Residents who can't use a touch screen press four keys on the chest of a care robot, and this part turns each press into a click of a switch behind the cover. Taking the middle of the keys' opening, on the cover's front surface, as datum, the keys show through a round-ended opening of 94.2 × 15.2 mm in a surface bowed to a 500 mm radius across; four 6 × 6 mm tactile switches have their tops 9.9 mm behind it at x = ±10.5 and ±34.1, travel 0.25 mm, and sit on a board 15 mm behind it. Two bosses for 2.9 mm screws end 11 mm behind the surface, at x = ±21 and 27 mm below the middle; 2,000 sets are needed a year.

Four loose keys would need guides and springs, so all four hang from one rail as a single ABS moulding. Each has an arm 5 mm wide, 1.1 thick and 16 long between rail and key. Closing a switch moves the key 0.55 mm: 0.3 of play and 0.25 of travel. The arm resists that with about 0.2 N and 4 MPa at its root, so the finger feels the switch and not the plastic.

The row of keys is 93 × 14 mm at its back and tapers by 0.6 degrees a side toward the front, which leaves 0.7 mm all round in the opening. The gaps between keys are 1.4 mm at the back and 1.7 at the faces, and the faces follow the cover's bow, 1.6 mm proud, to be found by touch. The keys are hollow with 1.3 mm walls; a 2 mm stem inside each reaches back to its switch. Everything draws front to back, so the mould needs no slides.

The part in build123d (millimetres):

```python
"""Key strip. Four keys, each on a springy arm from one rail; its stem meets a switch on the key board.

x is across, y to the rear and z up. The middle of the opening, on the cover's front surface, is at (0, -65, 0)."""

from math import radians, tan
from build123d import *

DRAFT = 1
SMALL_COVE = 0.6
FAR = 600  # past everything
FACET_Y, FACET_R = -65, 500
KEY_Z, KEY_L, KEY_H, KEY_SPLIT, KEY_GAP = 502, 93, 14, 21, 1.4
KEY_BOARD_Y = -50
SWITCH_H, KEY_PLAY = 5.1, 0.3  # a 6 x 6 tactile switch, and the gap between it and its key
KEY_RAIL_Y, KEY_ARM_T, KEY_RAIL_Z, KEY_RAIL_HOLES = -54, 1.1, -27, (-21, 21)


def across(y):
    """The plane at y, seen from the front: its axes are x and z, and it faces forward."""
    return Plane.XZ.offset(-y)


def peg(origin, way, diameter, length, draft=0):
    """A round peg from origin along way, which widens by draft."""
    plane, far_r = Plane(origin, z_dir=way), diameter / 2 + length * tan(radians(draft))
    return Solid.make_cone(diameter / 2, far_r, length, plane) if draft else Solid.make_cylinder(diameter / 2, length, plane)


def facet(wall=0):
    return peg((0, FACET_Y + FACET_R, 200), (0, 0, 1), 2 * (FACET_R - wall), 500)


KEY_EDGES = (-KEY_L / 2 - KEY_GAP / 2, -KEY_SPLIT, 0, KEY_SPLIT, KEY_L / 2 + KEY_GAP / 2)
KEY_XS = [round((a + b) / 2, 1) for a, b in zip(KEY_EDGES, KEY_EDGES[1:])]


def key_caps(wall=0):
    """The four keys, about the middle of the strip; with wall, their hollows."""
    with BuildPart() as caps:
        with BuildSketch(across(KEY_RAIL_Y + KEY_ARM_T + bool(wall))):
            SlotOverall(KEY_L - 2 * wall, KEY_H - 2 * wall)
            with Locations(*[(x, 0) for x in KEY_EDGES[1:-1]]):
                Rectangle(KEY_GAP + 2 * wall, 20, mode=Mode.SUBTRACT)
        extrude(amount=17, taper=0.6)
        add(Pos(0, 0, -KEY_Z) * facet(wall - 1.6), mode=Mode.INTERSECT)
        if wall:
            fillet(caps.edges().filter_by_position(Axis.Y, -FAR, KEY_RAIL_Y), SMALL_COVE)
    return caps.part


with BuildPart() as strip:
    add(key_caps())
    add(key_caps(1.3), mode=Mode.SUBTRACT)
    with BuildSketch(across(KEY_RAIL_Y + KEY_ARM_T)):
        with Locations((0, KEY_RAIL_Z)):
            RectangleRounded(76, 8, 2)
        with Locations(*[(x, (KEY_RAIL_Z - KEY_H / 2 + 1) / 2) for x in KEY_XS]):
            Rectangle(5, -KEY_RAIL_Z - KEY_H / 2 + 1)
        with Locations(*[(x, KEY_RAIL_Z) for x in KEY_RAIL_HOLES]):
            Circle(1.6, mode=Mode.SUBTRACT)
    extrude(amount=KEY_ARM_T)
    add([peg((x, KEY_BOARD_Y - SWITCH_H - KEY_PLAY, 0), (0, -1, 0), 2, 10.5 - x * x / (2 * FACET_R), DRAFT) for x in KEY_XS])

result = strip.part
```
